To wind a clockwork toy tank, a child pushes a loose key on a post at its side. The post turns the hub of the mainspring.

Distances run along the post's axis from the tank's centre plane, positive toward the key.
- The hub reaches from -16.8 to 3.0 mm. Its body is 9 mm thick; its end journals, each 1.5 mm long, are 5 mm thick. Post and hub must never slip or part.
- The hull's side wall has its outer face at 22 mm and a 4.4 mm slot for the post.
- Keys have a 2.7 mm square socket, made for a 2.5 mm post. They need at least 8 mm of grip and must stay off the hull. A stop inside the key meets the post's end 10.3 mm from the socket's mouth.
- The track guard ends at 38 mm; the post stays inside it.
- Full twist: 0.45 N m, either way.
- Children must find the socket easily.
- 100,000 a year.

The keys fix the section: 2.5 mm square, here with 0.25 mm corner radii. A full twist gives 450/(0.208 × 2.5³) = 138 MPa, comfortable for cold-drawn C45 wire. The wire is bought drawn square, with its corner radii, then cut to length, pointed and grooved in a lathe, tumbled and zinc-plated.

One section runs the whole length, from -13 to 35 mm, with one groove turned in it. The hub is cast round the inner 16 mm, and the square itself carries the torque, with no pin or knurl. Stopping at -13 leaves the far journal solid.

Lengthwise, a plain square has nothing to lock it: only the zinc's shrinkage grips it, and a hard pull could draw it out of the hub. So the post has a ring groove for the zinc to fill, 1 mm wide, turned down to 2.3 mm diameter and centred at -10 mm. That gives a shoulder of 6.2 - 4.2 = 2.0 mm², which holds about 400 N at 200 MPa in the zinc. Even a full twist there gives only 450/(0.196 × 2.3³) = 189 MPa in the steel.

Outside, 13 mm stands clear of the hull. That gives a key its 8 mm of grip with room to spare before it touches the wall, and the end stays 3 mm inside the guard. The key's stop, on the post's end, holds its mouth 13 - 10.3 = 2.7 mm off the hull. A cone, about 1 mm long and down to 1.4 mm across, leads the socket on.

The model, in CadQuery:

```python
"""Stem."""

import cadquery as cq

STEM = 2.5
STEM_R = 0.25
STEM_FROM = -13
STEM_TO = 35
STEM_TIP, STEM_POINT = 1.4, 1.2  # a cone leads the key on
GROOVE_AT, GROOVE_W, GROOVE_D = -10, 1, 2.3  # the hub's zinc fills it, and locks the stem lengthwise

stem = (
    cq.Workplane("XY", origin=(0, 0, STEM_FROM))
    .rect(STEM, STEM)
    .extrude(STEM_TO - STEM_FROM)
    .edges("|Z")
    .fillet(STEM_R)
)
point = (
    cq.Workplane("XZ")
    .polyline([
        (STEM_TIP / 2, STEM_TO),
        (STEM_TIP / 2 + STEM_POINT, STEM_TO - STEM_POINT),
        (STEM, STEM_TO),
    ])
    .close()
    .revolve(360, (0, 0, 0), (0, 1, 0))
)

groove = (
    cq.Workplane("XY", origin=(0, 0, GROOVE_AT - GROOVE_W / 2))
    .circle(STEM)
    .circle(GROOVE_D / 2)
    .extrude(GROOVE_W)
)

result = stem.cut(point).cut(groove)
```
